This block ends the forward stroke of an air slide. It sits in a gully in the aluminium body and is hit by a 14 mm steel cartridge with a rubber buffer: 1.2 kN at each stroke, steel on steel if the buffer fails.

Use the gully's outer wall as x0, the struck face as y0 and the line of the wall's screw holes as z0. The gully is 18.2 mm wide, its floor is at z-8.5 and a rail covers it at z8.5. The cartridge strikes at x10.5, z1. The wall has holes for two 6 × 10 shoulder screws with M5 threads, at y6 and y20; 4.9 mm of wall lies under their heads. A second pair of holes 50 mm back shortens the stroke, and the block must slide there, or out at the front, with the rail in place. Along y there is room for 35 mm. 600 a year.

The block takes repeated blows and perhaps bare steel, so it is milled from pre-hardened 42CrMo4 and phosphated.

At 17.5 × 26 × 16.2 mm it nearly fills the gully, yet keeps 0.7 mm at the side and 0.4 mm above and below. It can therefore slide under the rail to its other place.

The shoulders carry the blow, not the threads. Each reaches 5.1 mm into the block, and two 6 mm sections share 1.2 kN at about 21 MPa. Their holes are 5.5 mm deep, so a shoulder never touches bottom and the head always clamps the wall.

The cartridge strikes 10.5 mm from the wall, which tries to swing the rear of the block inward. With the front edge as pivot, the rear screw takes about 1200 × 10.5 × 20 / (20² + 6²) = 580 N, a modest pull for an M5. The M5 threads run right through the width.

CAD program (CadQuery, mm):

```python
"""Stop block. x = 0 lies on the gully's wall, z = 0 on the screws."""

import cadquery as cq

REAM_STOCK = 0.2
FLAT_RUN_OUT = 0.6
EDGE = 0.3
DOWEL_PLAY = 0.03
ANVIL_W = 17.5
ANVIL_L = 26
ANVIL_H = 16.2
ANVIL_HOLES = (6, 20)
SHOULDER_D = 6
SHOULDER_ROOM = 5.5

seats = [(y, 0) for y in ANVIL_HOLES]
block = (
    cq.Workplane("XY")
    .box(ANVIL_W, ANVIL_L, ANVIL_H, centered=(False, False, True))
    .faces("<X or >X")
    .edges()
    .chamfer(EDGE)
    .copyWorkplane(cq.Workplane("YZ"))
    .pushPoints(seats)
    .circle(5 / 2)
    .cutBlind(ANVIL_W)
    .pushPoints(seats)
    .circle((SHOULDER_D - REAM_STOCK) / 2)
    .cutBlind(SHOULDER_ROOM + FLAT_RUN_OUT)
    .pushPoints(seats)
    .circle((SHOULDER_D + DOWEL_PLAY) / 2)
    .cutBlind(SHOULDER_ROOM)
    .faces("<X")
    .edges("%CIRCLE")
    .chamfer(0.6)
)

result = block
```
